- A drone's landing skid has two runners. Each is made of two tubes, butt-welded end to end midway between the legs.
- This piece sits inside that joint, lines the tubes up and backs the weld.
- Tubes: 6061-T6, 55 mm outside, 2 mm wall.
- The legs stand 685 mm either side of the joint.
- Worst case: the runner rests on a stone at the joint, with half of the 200 kg aircraft on it, or 981 N. The payload hangs on a sling and is already down.
- Wet grass, grit and salt outside; the inside is closed by welding.
- 120 a year.

The stone bends the joint with 981 × 1.37/4 = 336 N m, which is 79 MPa in the tube alone. A weld in 6061 softens to about 110 MPa, so the joint holds if the weld is sound through the whole wall. This piece makes sure of that.

With a 45 mm bore and 50.6 mm outside, its wall is 2.8 mm thick against the tube's 2, so the weld can go right through the tube without burning through behind it. The outside leaves 0.4 mm in the tube's 51 mm bore, enough to push in by hand and still align the ends.

It's 70 mm long, 35 mm into each tube. That puts its ends beyond the softened zone, which reaches some 25 mm from the weld. It is turned from thick 6061 tube, which welds with the runners, and 0.5 mm chamfers help it enter.

The part in build123d (millimetres):

```python
"""Skid sleeve."""

from build123d import *

LEAD_IN = 0.5
SKID_SLEEVE_D, SKID_SLEEVE_BORE, SKID_SLEEVE_L = 50.6, 45, 70


def sleeve_profile(outside, bore, length, edge=LEAD_IN):
    return [(bore, 0), (outside - 2 * edge, 0), (outside, edge), (outside, length - edge), (outside - 2 * edge, length), (bore, length)]


profile = sleeve_profile(SKID_SLEEVE_D, SKID_SLEEVE_BORE, SKID_SLEEVE_L)

with BuildPart() as piece:
    with BuildSketch(Plane.XZ):
        Polygon(*((d / 2, z) for d, z in profile), align=None)
    revolve(axis=Axis.Z)

result = piece.part
```
